Each corner of a 690 kg cabinet stands on a levelling foot and rolls on a castor beside it. One part has to join both to the frame, and the same part must fit all four corners.

Sizes are from the foot's axis:
- The steel base rail, 50 mm wide, runs centrally above. It has an 18 mm hole for the foot's stem.
- The steel corner post, 50 mm square, stands on the same line, its middle 43.5 mm towards the cabinet's side.
- The foot has an M16 stem and is adjusted in height.
- The castor's axis is 110 mm towards the cabinet's middle and 27 mm inwards from the rail's centre line. Its stem is M12 and 12 mm long, partly under the rail, and must not press against it. The wheel trails by 22 mm.
- On an uneven floor, two diagonal castors carry everything: 3,400 N each.

Make 240 a year.

The castor hangs just beyond the rail's edge, so the part is a plate that is held by the rail and reaches inwards past it. S235 is used because it is welded to a steel rail.

Its thickness is 15 mm, 3 mm more than the length of the castor's stem. A 12 mm plate leaves no gap under the rail: rolled plate can be some tenths of a millimetre thin, and the stem then presses against the rail before the castor's shoulder seats. At 15 mm the stem ends 3 mm short of the rail, less those tenths, and all its 12 mm are in the thread, nearly seven turns. The M16 stem gets seven and a half turns. The castor hangs 3 mm lower than under a 12 mm plate, which the foot's adjustment takes up.

When the wheel trails inwards, its load acts 24 mm beyond the rail's edge. Taking a strip 80 mm wide, less the thread, the stress is 3,400 × 24 / 2,550 = 32 MPa.

The plate measures 210 × 100 mm. It covers the rail's full width and reaches 41.5 mm under the corner post, which so stands on it as well.

Left and right corners are mirror images. As the plate is flat and both threads go right through, it is simply turned over for two of them. It is laser cut, tapped, and powder coated with the frame.

CAD program (FreeCAD, mm):

```python
"""Foot plate."""

import FreeCAD as App
import Part
from FreeCAD import Vector

TUBE = 50
FOOT_PLATE = ((-60, 150), (-TUBE / 2, 75), 15)  # 3 thicker than the castor's stem is long, so that the stem ends short of the rail
FOOT_M = 16
CASTOR_POINT, CASTOR_STEM = Vector(110, 27, 0), (12, 12)  # beside the foot, so that the machine rolls on a wide base; thread, length

along, across, t = FOOT_PLATE
plate = Part.makeBox(along[1] - along[0], across[1] - across[0], t, Vector(along[0], across[0], 0))
corners = [e for e in plate.Edges if abs(e.Vertexes[0].Z - e.Vertexes[1].Z) > t / 2]
plate = plate.makeFillet(8, corners)

foot_hole = Part.makeCylinder(FOOT_M / 2, t)
castor_hole = Part.makeCylinder(CASTOR_STEM[0] / 2, t, CASTOR_POINT)
plate = plate.cut(foot_hole).cut(castor_hole)

result = plate
Part.show(result)
```
